- A 70 kg battery is slid sideways into a truck's cabinet by hand. This part ends its travel.
- At the end, two 11 mm holes in the battery's flange must lie over M10 threads, near enough for the screws to start.
- The threads lie 780 mm from the battery's leading face.
- The battery is 250 mm wide. It runs on strips 8 mm above the floor of a steel tray, 260 mm wide inside with 3 mm corner radii.
- Load: a hard push, say 500 N.
- Dry cabinet, 150 a year.

What matters is where the face stands, not its strength. An M10 screw in an 11 mm hole allows half a millimetre either way, so the stop is set 780 mm from the threads and welded to the tray's floor.

A laser-cut strip of 6 mm S235 is enough. It is 250 mm long, as wide as the battery, and stays 5 mm clear of each tray side, and so clear of its corner radius. At 40 mm high it overlaps the battery by 32 mm, as the battery rides 8 mm up. The battery therefore can't climb over it.

Pushed with 500 N at its top edge, the strip sees 500 x 40/1,500 = 13 MPa at the weld. It needs no holes or bends.

CAD program (CadQuery, mm):

```python
"""Tray stop, drawn flat: y runs up from the tray's floor, and the battery meets the face at z = 6."""

import cadquery as cq

BATTERY_W = 250
TRAY_LIP = 40
TRAY_STOP_T = 6

# the battery meets it with its holes over the M10 threads
stop = cq.Workplane("XY").box(BATTERY_W, TRAY_LIP, TRAY_STOP_T, centered=(True, False, False))

result = stop
```
